Under a drone, this piece holds an action camera and tilts with it from level to 45 degrees down. Datum: the tilt axis along x, with y rearward and z up, in mm.

- Camera: 59 x 25 x 41 (x, y, z), 60 to 150 g, lens forward. It has a shutter button 9 across and 1 high on top, at x = -18, and sockets in both sides within 18 x 26 about the middle.
- It goes in from the rear without tools. Two foam strips, 10 x 18 x 2, take up play.
- The hanger offers a friction washer 12.5 across, with its face at x = 0.5, and an M5 nut from x = -3.5 to -9.7 for a 16 long thumb screw.
- The hanger's plate is 8.5 above the axis. At both ends of the tilt its stops meet a flat top that rises 0.6 degrees rearward, from z = -9.5 at y = -14.5.
- Nothing may swing lower than 60 below the axis.
- A hard landing pushes the camera with 15 N.
- 30,000 a year.

The camera slides into an open-backed ABS box with 1.8 mm walls, moulded in one piece with its catch. The room is 59.4 mm wide and 42.2 mm high. That leaves 1.2 mm under the camera for 2 mm foam, which presses it against the roof. In front a 2 mm lip holds its edges and leaves lens and face free. Side windows clear the sockets, and a slot open to the rear lets the button slide in.

The catch is a leaf cut from the floor by two slits, with a thumb tab 9 mm long. Its barb stands 1.1 mm above the camera's underside, 16.6 mm from the root. Bending it clear strains the ABS by 1.5 x 1.8 x 1.1/16.6² = 1.1%. The roof rises 0.6 degrees rearward, so the foam can lift the camera's rear edge by 0.26 mm, which leaves 0.84 mm of hold. In the landing case the 10 mm wide barb then bears 15/(10 x 0.84) = 1.8 MPa.

That push acts 2.6 mm above the leaf's middle and bends the leaf down by 15 x 2.6 x 16.6²/(2 x 2300 x 9.2) = 0.25 mm, and by more because the channel thins the leaf. A barb of 0.7 mm would be left with less than 0.2 mm of hold, which moulding tolerances can use up; this one keeps 0.4 mm more.

A lug with a 12.5 mm boss takes the washer. The screw's seat is at x = 4.9, so its tip passes right through the nut. The box's front lower edge swings 57 mm below the axis.

CAD program (build123d, mm):

```python
"""Camera cradle."""

import math
from functools import cache
from build123d import *

SLIGHT_DRAFT = 0.6
DRAFT = 1
SHUT_OFF = 3
LUG_R = 7.5
LUG_T = 3.4
PAD_D = 12.5
FRICTION_T = 1
CAMERA, CAMERA_PLAY, CRADLE_T, CRADLE_DROP = (59, 25, 41), 0.2, 1.8, 9.5  # action camera
SHUTTER_X = -18
CAMERA_PAD_GAP = 1.2
CATCH_W, CATCH_ROOT, CATCH_BARB, CATCH_BARB_W, CATCH_TAB = 20, -4, 1.1, 10, 9  # a leaf in the cradle's floor, with a tab for the thumb
CATCH_SLIT, CATCH_WAY_H, SHUTTER_SLOT = 1.2, 4, 12  # slits and slot widen toward the rear
CAMERA_Z = -CRADLE_DROP - CRADLE_T - CAMERA[2] / 2  # from the tilt axis
UP = (Align.CENTER, Align.CENTER, Align.MIN)
CUT = Mode.SUBTRACT


def tan(degrees):
    return math.tan(math.radians(degrees))


def oblong(x0, x1, y0, y1):
    return [(x0, y0), (x1, y0), (x1, y1), (x0, y1)]


def moved_in(points, z, inset):
    """The corners of a level polygon whose sides are moved in by inset."""
    corners = [Vector(p[0], p[1], z) for p in points]
    if sum(a.cross(b).Z for a, b in zip(corners, corners[1:] + corners[:1])) < 0:
        corners.reverse()
    inward = [Vector(0, 0, 1).cross(b - a).normalized() for a, b in zip(corners, corners[1:] + corners[:1])]
    return [p + (m + n) * (inset / (1 + m.dot(n))) for p, m, n in zip(corners, inward[-1:] + inward, inward)]


def flat(points, z=0, inset=0):
    return Face(Wire.make_polygon(moved_in(points, z, inset)))


def drafted(points, z0, z1, draft, inset=0):
    """A prism on a polygon at z0 whose sides lean in on their way to z1."""
    low, high = moved_in(points, z0, inset), moved_in(points, z1, inset + abs(z1 - z0) * tan(draft))
    sides = [(low[k - 1], low[k], high[k], high[k - 1]) for k in range(len(low))]
    return Solid(Shell([Face(Wire.make_polygon(corners)) for corners in (low, high, *sides)]))


def pin(d, tip, root, mode=Mode.ADD, draft=DRAFT):
    """A boss or cored hole along z at the current places: d across at its tip, wider toward its root."""
    radii = [d / 2, d / 2 + abs(root - tip) * tan(draft)]
    with Locations((0, 0, min(tip, root))):
        if draft:
            Cone(*(radii if tip < root else radii[::-1]), abs(root - tip), align=UP, mode=mode)
        else:
            Cylinder(d / 2, abs(root - tip), align=UP, mode=mode)


def pad(length, width, root, tip, radius=0, mode=Mode.ADD, draft=DRAFT):
    """A drafted block along z at the current places, of this size at its root."""
    block = drafted(oblong(-length / 2, length / 2, -width / 2, width / 2), root, tip, draft)
    add(block.fillet(radius, block.edges().group_by(Axis.Z)[1]) if radius else block, mode=mode)


HANGER_LUG_X = -FRICTION_T / 2 - 0.5 - LUG_T / 2
THUMB_SEAT = FRICTION_T / 2 + LUG_T + 1
CRADLE_SPAN = (-CAMERA[1] / 2 - CAMERA_PLAY - CRADLE_T, CAMERA[1] / 2 + CAMERA_PLAY + 2.5)
CRADLE_PORT, CRADLE_PLINTH = (18, 26), -7.2
CRADLE_ROOM, CRADLE_Z = (CAMERA[0] + 2 * CAMERA_PLAY, CAMERA[2] + CAMERA_PAD_GAP), CAMERA_Z - CAMERA_PAD_GAP / 2
CRADLE_FLOOR = Location((0, CRADLE_SPAN[0] + CRADLE_T, CRADLE_Z - CRADLE_ROOM[1] / 2), (-SLIGHT_DRAFT, 0, 0)) * Location((0, -CRADLE_SPAN[0] - CRADLE_T, 0))  # the frame of its inner face
CATCH_Y = CAMERA[1] / 2 + 0.1


@cache
def cradle_room():
    with BuildPart() as room:
        with Locations(Plane.XZ.location * Location((0, CRADLE_Z, 0))):
            pad(*CRADLE_ROOM, -CRADLE_SPAN[0] - CRADLE_T, -CRADLE_SPAN[1], 2, draft=-SLIGHT_DRAFT)
    return room.part


def cradle_port(side, reach):
    """The window in one side wall, for the camera's sockets."""
    with BuildPart() as port:
        with Locations((side * (CAMERA[0] / 2 + reach / 2), 0, CAMERA_Z)):
            Box(reach, *CRADLE_PORT)
    return port.part


def catch_channel():
    """The way from the front to the barb's face, through the lip and along the floor."""
    floor, half = (CRADLE_FLOOR * Location((0, CATCH_Y, 0))).position.Z - 0.1, CATCH_BARB_W / 2 + 0.5
    way = Plane.XZ * drafted(oblong(-half, half, floor - 1, floor + CATCH_WAY_H), -CATCH_Y, 1 - CRADLE_SPAN[0], -SHUT_OFF)
    return way.split(Plane((0, CATCH_Y, floor), z_dir=(0, -tan(SLIGHT_DRAFT), 1)))


@cache
def cradle_slots():
    """Open to the rear: the slot along which the shutter button slides in, and a slit at each side of the leaf."""
    rear = CRADLE_SPAN[1]
    with BuildPart() as slots:
        with BuildSketch(Plane.XY.offset(-CRADLE_DROP + 2)), Locations((SHUTTER_X, 0)):
            Circle(SHUTTER_SLOT / 2)
            Trapezoid(SHUTTER_SLOT + 2 * (rear + 1) * tan(SHUT_OFF), rear + 1, 90 + SHUT_OFF, align=(Align.CENTER, Align.MIN))
        extrude(amount=-CRADLE_T - 2.5)
        split(bisect_by=Plane((0, -SHUTTER_SLOT / 2, 0.2 - CRADLE_DROP), z_dir=(0, tan(SHUT_OFF), -1)))
        slit = Plane.XZ * drafted(oblong(CATCH_W / 2, CATCH_W / 2 + CATCH_SLIT, -CRADLE_T - 0.1, 1), -CATCH_ROOT, -rear - 1, -SHUT_OFF)
        with Locations(CRADLE_FLOOR):
            add([slit, slit.mirror(Plane.YZ)])
    return slots.part


face, middle, (front, rear) = FRICTION_T / 2, -HANGER_LUG_X, CRADLE_SPAN
with BuildPart() as cradle:
    with BuildSketch(Plane.YZ.offset(middle)):  # lug
        Circle(LUG_R)
        Rectangle(2 * LUG_R, CRADLE_DROP - 1, align=(Align.CENTER, Align.MAX))
    extrude(amount=LUG_T / 2, both=True)
    with Locations(Plane.XZ.location * Location((middle, CRADLE_PLINTH - 1.5, 0))):
        pad(LUG_T + 0.7, 3, -rear, LUG_R + 1, draft=SLIGHT_DRAFT)
    with Locations(Plane.XZ.location * Location((0, CRADLE_Z, 0))):
        pad(*(size + 2 * CRADLE_T for size in CRADLE_ROOM), -front, -rear, 2 + CRADLE_T, draft=-SLIGHT_DRAFT)
    with Locations(Plane.XZ.location * Location((0, CAMERA_Z, 0))):
        pad(CAMERA[0] - 4, CAMERA[2] - 4, 0, 1 - front, 3, CUT, 0)
    add([cradle_room(), cradle_port(1, 6), cradle_port(-1, 6), catch_channel(), *cradle_slots().solids()], mode=CUT)
    floor = (CRADLE_FLOOR * Location((0, rear, 0))).position.Z
    crest, tip = CAMERA_Z - CAMERA[2] / 2 + CATCH_BARB, rear + CATCH_TAB
    barb = [(CATCH_Y, floor - 0.5), (CATCH_Y, crest), (CATCH_Y + 0.6, crest - 0.02), (CATCH_Y + 0.6 + (crest - floor) / tan(25), floor - 0.05), (rear, floor - 0.5)]
    leaf = CATCH_W / 2 - (rear - CATCH_ROOT) * tan(SHUT_OFF) - 0.05
    add(Plane.XZ * drafted(oblong(-leaf, leaf, floor - CRADLE_T, floor), -rear, -tip, SLIGHT_DRAFT))
    extrude(Plane.YZ * flat(barb), CATCH_BARB_W / 2, both=True)
    with Locations(Plane.YZ):
        pin(PAD_D, face, THUMB_SEAT, draft=0)
        pin(5.3, -1, 10, CUT, 0)

result = cradle.part
```
